Cover the rear half of a truck's left side with a panel that a technician can take off alone. Behind it are a service opening and the valve that lowers a load without power.

x runs forward from the rear seam, z up from the floor. The panel lies on a 20 mm thick side plate that starts at x = 3 and z = 50, and has M6 threads at (122, 135), (425, 93) and (450, 820). The next panel begins at x = 471, and the deck's edge hangs down to z = 991. Behind the plate's rear edge a second wall continues, 20 mm further in than the panel's seat. A plastic cover begins at x = -20.

The plate's raw rear edge should not show. Passing people and cages will brush against the panel. Visible colour surface, indoors. One per truck, 300 trucks a year.

Since the side plate backs it, the panel can be thin: 2 mm DC01 sheet, laser-cut, folded once and powder coated. It weighs about 7 kg, which one person can hold while taking out four screws.

The outline leaves 2 mm to the next panel and 1 mm to the deck's edge, and ends level with the plate at z = 50.

The one fold runs up the rear edge. It turns inward round the side plate, hides most of its raw edge and stiffens the panel's longest free side. The lip reaches 12 mm in from the seat, so it stops 8 short of the wall behind. Its outer face is at x = -2, 18 mm from the plastic cover.

The four holes are 6.6 for M6 button-head screws, which leave little to catch on.

Screws in the side plate's three threads alone would leave the top rear corner loose: it lies 480 mm from the line through those at (122, 135) and (450, 820), so a light pull would lift it off the plate, and it would rattle as the truck drives. The fourth hole, at (122, 820), puts a screw about 210 mm from that corner. The side plate has no thread there yet, so its designer is asked for an M6 at (122, 820).

The model, in CadQuery:

```python
"""Left door. x is as in the brief, and y is the height above the floor.
z = 0 is the seat on the side plate, and +z points into the truck."""

import cadquery as cq

SILL, WAIST = 50, 988
SIDE_REAR = 3
SEAM = 470
PANEL_T = 2
DOOR_SCREWS = [(122, 135), (425, 93), (450, 820), (122, 820)]  # the last holds the top rear corner
CLEAR = {3: 3.4, 4: 4.5, 5: 5.5, 6: 6.6, 8: 9, 10: 11, 12: 13.5, 16: 17.5}

rear = SIDE_REAR - 1
bend = PANEL_T  # inner radius
flange = 10  # straight length past the bend

# panel and rear flange, as one bent profile
result = (
    cq.Workplane("XZ", origin=(0, SILL, 0))
    .moveTo(SEAM - 1, -PANEL_T)
    .lineTo(rear, -PANEL_T)
    .tangentArcPoint((rear - bend - PANEL_T, bend), relative=False)
    .lineTo(rear - bend - PANEL_T, bend + flange)
    .lineTo(rear - bend, bend + flange)
    .lineTo(rear - bend, bend)
    .tangentArcPoint((rear, 0), relative=False)
    .lineTo(SEAM - 1, 0)
    .close()
    .extrude(-(WAIST + 2 - SILL))
)

# screw holes
result = (
    result.copyWorkplane(cq.Workplane("XY"))
    .pushPoints(DOOR_SCREWS)
    .circle(CLEAR[6] / 2)
    .cutThruAll()
)
```
